A bar clamp's handle is a hollow polypropylene tube, open at the back after moulding. This part closes it for good.

- Opening: 24.5 mm across, narrowing inward by 0.5° a side.
- Rim round it: flat, 29.5 mm outside diameter.
- Free depth inside: 58 mm, up to the spindle's hub.
- The palm rests and pushes on this end, so it must be smooth and must not come off or rattle.
- Room behind the rim: 10 mm.
- Dust and wet glue must stay out of the hollow.
- It sees no torque from the screw.
- 10,000 a year.

To close the tube for good I weld the cap in, and so make it of polypropylene like the handle. A snap fit could rattle and would let glue in.

A spigot 5 mm long enters the opening with the same 0.5° of draft. As moulded, it carries a slightly wider band, 1.5 mm long, at its root. Ultrasonic welding melts that band first and makes a joint all round; once welded, the spigot is flush with the hollow.

Outside is a dome, 28 mm across and 7 mm high, with an R8 shoulder that runs through an R3 round into a flat 19 mm across. It stays 0.75 mm inside the rim all round, so a small offset in the weld leaves no overhanging edge for the palm. Without the round, the shoulder would meet the flat at an edge, where the surface turns by 34°, and the palm would feel it. At R3 the wall there is still 2 mm thick.

The crown and spigot walls are about 2 mm thick, so the flat doesn't sink. The shoulder is 3.6 mm thick at its foot and may sink a little there. If the first mouldings show it, a fine satin finish in place of the polish will hide it.

The part in FreeCAD (millimetres):

```python
"""End cap. The glossy dome that closes the handle, z from the handle's rim; its spigot is welded in the hollow."""

from math import radians, sqrt, tan
import FreeCAD as App
import Part
from FreeCAD import Vector

MOULD_DRAFT = 1
DOME_D, DOME_H, DOME_R, DOME_FLAT = 28, 7, 8, 21
DOME_EDGE_R = 3  # rounds the flat's edge, and so narrows the flat to 19
HOLLOW_D = 24.5
HOLLOW_DRAFT = 0.5
HANDLE_WALL = 2
SPIGOT_L = 5
WELD_L = 1.5
melt = 0  # draws the cap as welded; 0.25 draws it as moulded, with its band

spigot, lean = HOLLOW_D / 2, SPIGOT_L * tan(radians(HOLLOW_DRAFT))
inside = spigot - HANDLE_WALL
# As moulded, the band is wider than the hollow by melt; as welded, it is flush
root, band_lean = spigot + melt / 2, WELD_L * tan(radians(MOULD_DRAFT))
band = [(root, 0), (root - band_lean, -WELD_L), (spigot, -WELD_L - melt)] if melt else [(root, 0)]


def edges_at(shape, z):
    return [e for e in shape.Edges if all(abs(v.Z - z) < 1e-4 for v in e.Vertexes)]


# The shoulder bulges outwards from the flat to the rim
flat_end = Vector(DOME_FLAT / 2, 0, DOME_H)
rim = Vector(DOME_D / 2, 0, 0)
chord = rim - flat_end
bulge = Vector(-chord.z, 0, chord.x).normalize() * (DOME_R - sqrt(DOME_R**2 - (chord.Length / 2)**2))
shoulder = Part.Arc(flat_end, (flat_end + rim) * 0.5 + bulge, rim).toShape()

points = [(DOME_D / 2, 0)] + band + [
    (spigot - lean, -SPIGOT_L),
    (inside + 5 * lean, -SPIGOT_L),
    (inside, DOME_H - HANDLE_WALL),
    (0, DOME_H - HANDLE_WALL),
    (0, DOME_H),
    (DOME_FLAT / 2, DOME_H),
]
outline = Part.makePolygon([Vector(x, 0, z) for x, z in points])
profile = Part.Face(Part.Wire([shoulder] + outline.Edges))

result = profile.revolve(Vector(0, 0, 0), Vector(0, 0, 1), 360)
# The corner between the hollow's wall and its ceiling
result = result.makeFillet(1, edges_at(result, DOME_H - HANDLE_WALL))
# The edge between the shoulder and the flat, where the palm rests
result = result.makeFillet(DOME_EDGE_R, edges_at(result, DOME_H))

Part.show(result)
```
